The backbone of a self-driving base, 800 × 580 mm. Datum: vehicle centre at floor level; x across, y rearward, z up.
- Cross shaft Ø25 along x at y −190, z 100: up to 1,430 N at either end.
- Two casters at x ±195, y 315, plate tops at z 145, four M8 each on 68 × 52. One may take 1,500 N.
- Two Ø80 gearmotors along x at y 0, z 100, nearly meeting in the middle; wheels Ø200 × 38 at x ±200. All rise 16 mm.
- Ten pillars Ø22, feet at z 165.5, each held by an M8 from below: x ±124 at y −188, −115, 90 and 255; x ±170 at y 312.
- Battery tray 211 wide on z 167, 14 kg, centred near y 30.
- Converter 110 × 144 × 50 under the battery, six control units beside it.
- Charging contacts hang from z 43.8 at y −190.
- Two rubber buffers Ø30 stop the rising gearmotors: M8 from below at x ±137, y 62.
- M4 for the wheel arches (x ±200, y ±107), the camera bracket (x ±88, y −310) and, from below, the front and rear covers (x ±30, y ±298).
- Inertial unit 40 × 50 × 22 under the battery, at x 45, y −120.
- Cables pass through rubber bushes in Ø22 holes.
- 100 a year.

The shaft, casters, pillars and a low converter all need seats at different heights, so one A356 sand casting replaces a welded assembly; 100 a year pays for a pattern but not for a metal die.

The gearmotors fill the middle, so the body is two tubs that stop 62 mm either side of their axis. The tubs have 7 mm walls, reach down to z 43.8, carry the cross shaft and hold the converter. An 8 mm shelf joins them. Its underside at z 159 clears the risen gearmotors, whose tops reach 156. Across the gap the shelf alone would be limber, so two ribs 7 mm thick and 38 high stand on it at x ±122, outside the battery tray.

The shelf is cut away round the wheels. At the rear it runs out over the casters as two ears, each on two ribs. Walls have 2° of draft. Where walls, ribs and caster bosses meet the shelf and the tubs' floors, the inside corners have radii of 4 mm. Sharp ones could tear as the metal cools and crack under load; much larger ones would meet the wheel controllers, which stand 5 mm from the ribs. The model leaves sharp only the short corners where the ears' ribs meet the tubs and the bosses, upright and underneath, and a shallow one in the shelf's edge where each ear begins. A note on the drawing gives them the same 4 mm, which the pattern maker fills in. Pillar seats are milled 1.5 mm deep, and the shaft bore is reamed through both walls at once.

The model, in CadQuery:

```python
"""Chassis."""

import math
import cadquery as cq

SIDES = (1, -1)
CLEAR_M8 = 9
WIDTH = 580
LENGTH = 800
HALF_W, HALF_L = WIDTH / 2, LENGTH / 2
SLOT_DEPTH = 62
COVER_WALL = 3
TONGUE_SCREW = (30, 37)
NOSE_DEPTH = SLOT_DEPTH + COVER_WALL
DRAFT = 2
SLOPE = math.tan(math.radians(DRAFT))
CAST_R = 4  # inside corners; the drawing's note asks for it beside and under the ear ribs, where they meet tubs and bosses, and in the shelf's edge where each ear begins
# That radius in four flats, less than 0.1 off the arc, from a level face to a wall with draft: distance out from the sharp corner, and along the wall
COVE = [(CAST_R * (math.tan(math.radians(45 - DRAFT / 2)) - math.sin(a)), CAST_R * (1 - math.cos(a))) for a in (math.radians((90 - DRAFT) * k / 4) for k in range(5))]
SHELF_LOW, SHELF_TOP, SHELF_HALF, SHELF_END = 159, 167, 272, 205
SHELF_T = SHELF_TOP - SHELF_LOW
FRONT_HALF, PAD_HALF, PAD_END, SHELF_TIP, WHEEL_BAY = 128, 246, 358, 329, (177, 96)
RIB_X, RIB_T, RIB_H, RIB_FRONT, RIB_REAR = 122, 7, 38, -98, 73
EAR_RIB_T, EAR_RIB_LOW, EAR_RIB_ROOTS, EAR_PILLAR = 9, 130, (262, 294), (170, 312)
TUB_HALF, TUB_WALL, TUB_LOW, TUB_GAP, TUB_END, TUB_TAPER = 103, 7, 43.8, 62, 320, (215, 255, 80)
TUB_FLOOR = TUB_LOW + TUB_WALL
POST_X, POST_YS, STUD_YS, PILLAR_D, PILLAR_SEAT = 124, (-188, 255), (-115, 90), 22, 1.5
WHEEL_D = 200
WHEEL_X = 200
AXLE_Z = WHEEL_D / 2
ARCH_FOOT = 114
PIVOT_Y = -190
CROSS_D = 25
ROCKER_X = 133
ROCKER_T = 8
REAR_BUFFER_Y = 62
CASTER_X = 195
CASTER_Y = 315
CASTER_TOP = 145
CASTER_HOLES = (34, 26)
BATTERY = (204, 546, 76)
BATTERY_Y = 30
BATTERY_LUG = (22, 6)
TRAY_FRONT = -286
CABLE_HOLE = 22
SHELF_HOLE_AT = (154, 95)
TUB_HOLE_AT = (120, 130)
CAMERA_HOLE_Z = 75

BATTERY_REAR = BATTERY_Y + BATTERY[1] / 2
BUFFER_X = ROCKER_X + ROCKER_T / 2
GATE_EDGE = SHELF_HALF - 2  # milled, where the casting was gated
UNITS = {
    "Wheel controller": ((40, 130, 84), [(s * 154, -20, SHELF_TOP) for s in SIDES]),
    "Computer": ((62, 130, 60), [(177, 195, SHELF_TOP)]),
    "Power unit": ((62, 130, 75), [(-177, 195, SHELF_TOP)]),
    "Safety controller": ((62, 60, 80), [(177, -158, SHELF_TOP)]),
    "Light controller": ((62, 60, 60), [(-177, -158, SHELF_TOP)]),
    "Converter": ((110, 120, 50), [(0, 165, TUB_FLOOR)]),
    "Inertial unit": ((40, 26, 22), [(45, -120, TUB_FLOOR)]),
}
EAR = 12
CONTACT_AT = (0, -190)


def directions(points, k):
    """The directions of the sides before and after a corner."""
    return (points[k] - points[k - 1]).normalized(), (points[(k + 1) % len(points)] - points[k]).normalized()


def outline(corners, z):
    """A level wire through corners (x, y) or (x, y, radius)."""
    flat, ends = [cq.Vector(*p[:2]) for p in corners], []
    for k, p in enumerate(corners):
        a, b = directions(flat, k)
        radius = p[2] if len(p) > 2 else 0
        reach = radius * abs(a.cross(b).z) / (1 + a.dot(b))
        ends.append((flat[k] - a * reach, flat[k] + b * reach, radius))
    wire = cq.Workplane(origin=(0, 0, z)).moveTo(ends[0][1].x, ends[0][1].y)
    for start, end, radius in ends[1:] + ends[:1]:
        wire = wire.lineTo(start.x, start.y)
        if radius:
            wire = wire.tangentArcPoint((end.x, end.y), relative=False)
    return wire.close().val()


def both_sides(points):
    """The whole outline from its +x half."""
    return [*points, *[(-p[0], *p[1:]) for p in reversed(points) if p[0]]]


def tapered(corners, z, height, root=False, floor=False):
    """A convex or stepped outline, counter-clockwise, that shrinks by the draft as it leaves z; a radius may spread its root at z, or round its far end, a tub's floor."""
    inset, flat, wires = abs(height) * SLOPE, [cq.Vector(*p[:2]) for p in corners], []
    start = [(-out, up) for out, up in COVE] if root else [(0, 0)]
    end = [(inset + out, abs(height) - up) for out, up in reversed(COVE)] if floor else [(inset, abs(height))]
    for shrink, h in start + end:
        section = []
        for k, p in enumerate(corners):
            a, b = directions(flat, k)
            q = flat[k] + cq.Vector(0, 0, 1).cross(a + b) * (shrink / (1 + a.dot(b)))
            section.append((q.x, q.y, *[r - shrink * math.copysign(1, a.cross(b).z) for r in p[2:]]))
        wires.append(outline(section, z + math.copysign(h, height)))
    return cq.Workplane(obj=cq.Solid.makeLoft(wires, True))


def unit_screws(level):
    return [(x, y + s * (size[1] + EAR) / 2) for size, places in UNITS.values() for x, y, z in places if z == level for s in SIDES]


def caster_screws():
    return [(s * CASTER_X + sx * CASTER_HOLES[0], CASTER_Y + sy * CASTER_HOLES[1]) for s in SIDES for sx in SIDES for sy in SIDES]


def tongue_screws():
    """From below, through the tongue of the front cover into the tub's floor; the same at the rear."""
    x, along = TONGUE_SCREW
    return [(sx * x, sy * (HALF_L - NOSE_DEPTH - along)) for sx in SIDES for sy in SIDES]


def arch_screws():
    return [(sx * WHEEL_X, sy * (ARCH_FOOT - 7)) for sx in SIDES for sy in SIDES]


def camera_bracket_screws():
    return [(s * 88, 10 - TUB_END) for s in SIDES]


def tray_screws():
    return [(s * 88, y) for s in SIDES for y in (TRAY_FRONT + 14, 0, 280)]


def battery_screws():
    return [(s * 86, BATTERY_REAR + BATTERY_LUG[0] / 2 - 1) for s in SIDES]


def contact_screws():
    return [(CONTACT_AT[0] + s * 46, CONTACT_AT[1]) for s in SIDES]


def pillars():
    return [(s * x, y) for s in SIDES for x, y in (*[(POST_X, y) for y in POST_YS + STUD_YS], EAR_PILLAR)]


def tub_outlines(inset=0):
    half, gap, (knee, waist, tail) = TUB_HALF - inset, TUB_GAP + inset, TUB_TAPER
    r = 24 - inset
    rear = [(half, gap, r), (half, knee - inset / 4, r), (tail - inset, waist - inset / 4, 24 + inset), (tail - inset, TUB_END - inset, r)]
    return [both_sides([(p[0], -p[1], *p[2:]) for p in reversed(rear)]), both_sides(rear)]


def ear_ribs():
    """Two ribs from the tub out over a rear caster's pads; they are shallower where the caster lies under them."""
    root, inner, outer, low = TUB_TAPER[2] - TUB_WALL / 2, CASTER_X - CASTER_HOLES[0], CASTER_X + CASTER_HOLES[0], CASTER_TOP + 2
    ribs = []
    for start, s in zip(EAR_RIB_ROOTS, (-1, 1)):
        line = [(root, start), (inner, CASTER_Y + s * CASTER_HOLES[1]), (outer, CASTER_Y + s * CASTER_HOLES[1])]
        corners = [(x, y - EAR_RIB_T / 2) for x, y in line] + [(x, y + EAR_RIB_T / 2) for x, y in reversed(line)]
        ribs.append(tapered(corners, SHELF_LOW, EAR_RIB_LOW - SHELF_LOW, root=True))
    caster_room = (
        cq.Workplane("XZ")
        .polyline([(root, EAR_RIB_LOW), (HALF_W, EAR_RIB_LOW), (HALF_W, low), (FRONT_HALF, low)])
        .close()
        .extrude(-HALF_L)
    )
    return ribs[0].union(ribs[1]).cut(caster_room)


def chassis_casting():
    """One casting: two tubs under a shelf, and two ribs that bridge the gap between them; parted under the shelf."""
    shelf = [(FRONT_HALF, -SHELF_TIP, 10), (FRONT_HALF, -SHELF_END, 8), (SHELF_HALF, -SHELF_END, 10), (SHELF_HALF, -WHEEL_BAY[1], 8), (WHEEL_BAY[0], -WHEEL_BAY[1], 8),
             (*WHEEL_BAY, 8), (SHELF_HALF, WHEEL_BAY[1], 8), (SHELF_HALF, SHELF_END), (PAD_HALF, SHELF_END + 30), (PAD_HALF, PAD_END, 12), (FRONT_HALF, PAD_END, 12), (FRONT_HALF, SHELF_TIP, 8)]
    ribs = ear_ribs()
    casting = tapered(both_sides(shelf), SHELF_LOW, SHELF_T)
    for corners in tub_outlines():
        casting = casting.union(tapered(corners, SHELF_LOW, TUB_LOW - SHELF_LOW, root=True))
    casting = casting.union(ribs).union(ribs.mirror("YZ"))
    for corners in tub_outlines(TUB_WALL):
        casting = casting.cut(tapered(corners, SHELF_TOP, TUB_FLOOR - SHELF_TOP, floor=True))
    for x in (RIB_X, -RIB_X - RIB_T):
        corners = [(x, RIB_FRONT), (x + RIB_T, RIB_FRONT), (x + RIB_T, RIB_REAR), (x, RIB_REAR)]
        casting = casting.union(tapered(corners, SHELF_TOP, RIB_H, root=True))
    rows = [(0, CASTER_TOP), (10, CASTER_TOP), *[(11 + out, SHELF_LOW - up) for out, up in reversed(COVE)], (0, SHELF_LOW)]
    boss = cq.Workplane("XZ").polyline(rows).close().revolve(360, (0, 0, 0), (0, 1, 0))
    for x, y in caster_screws():
        casting = casting.union(boss.translate((x, y, 0)))
    return casting


def lean(z):
    """How far a tub's wall has come in at the top of a cable hole's bush."""
    return (SHELF_LOW - z - CABLE_HOLE / 2 - 2) * SLOPE


gate = cq.Workplane().box(HALF_W - GATE_EDGE, SHELF_END - WHEEL_BAY[1] + 20, SHELF_T, centered=False).translate((GATE_EDGE, WHEEL_BAY[1] - 10, SHELF_LOW))
cross_shaft = cq.Workplane("YZ").center(PIVOT_Y, AXLE_Z).circle(CROSS_D / 2).extrude(TUB_HALF + 1, both=True)
side_cable = cq.Workplane("YZ", origin=(lean(TUB_HOLE_AT[1]) - TUB_HALF, *TUB_HOLE_AT)).circle(CABLE_HOLE / 2).extrude(TUB_WALL + 3)
camera_cable = cq.Workplane("XZ", origin=(0, lean(CAMERA_HOLE_Z) - TUB_END, CAMERA_HOLE_Z)).circle(CABLE_HOLE / 2).extrude(-(TUB_WALL + 3))

chassis = chassis_casting().cut(gate).cut(cross_shaft).cut(side_cable).cut(camera_cable)

# Holes from the top of the shelf
chassis = (
    chassis.copyWorkplane(cq.Workplane(origin=(0, 0, SHELF_TOP)))
    .pushPoints(unit_screws(SHELF_TOP) + camera_bracket_screws() + tray_screws() + arch_screws())
    .hole(4, SHELF_T)
    .pushPoints(battery_screws())
    .hole(6, SHELF_T)
    .pushPoints([(s * BUFFER_X, REAR_BUFFER_Y) for s in SIDES])
    .hole(8, SHELF_T)
    .pushPoints(caster_screws())
    .hole(8, SHELF_TOP - CASTER_TOP)
    .pushPoints([(s * SHELF_HOLE_AT[0], SHELF_HOLE_AT[1]) for s in SIDES])
    .hole(CABLE_HOLE, SHELF_T)
    .pushPoints(pillars())
    .cboreHole(CLEAR_M8, PILLAR_D + 0.5, PILLAR_SEAT, SHELF_T)
)

# Holes through the floors of the tubs
chassis = (
    chassis.copyWorkplane(cq.Workplane(origin=(0, 0, TUB_FLOOR)))
    .pushPoints(unit_screws(TUB_FLOOR) + contact_screws() + tongue_screws())
    .hole(4, TUB_WALL)
    .pushPoints([CONTACT_AT])
    .hole(CABLE_HOLE, TUB_WALL)
)

result = chassis
```
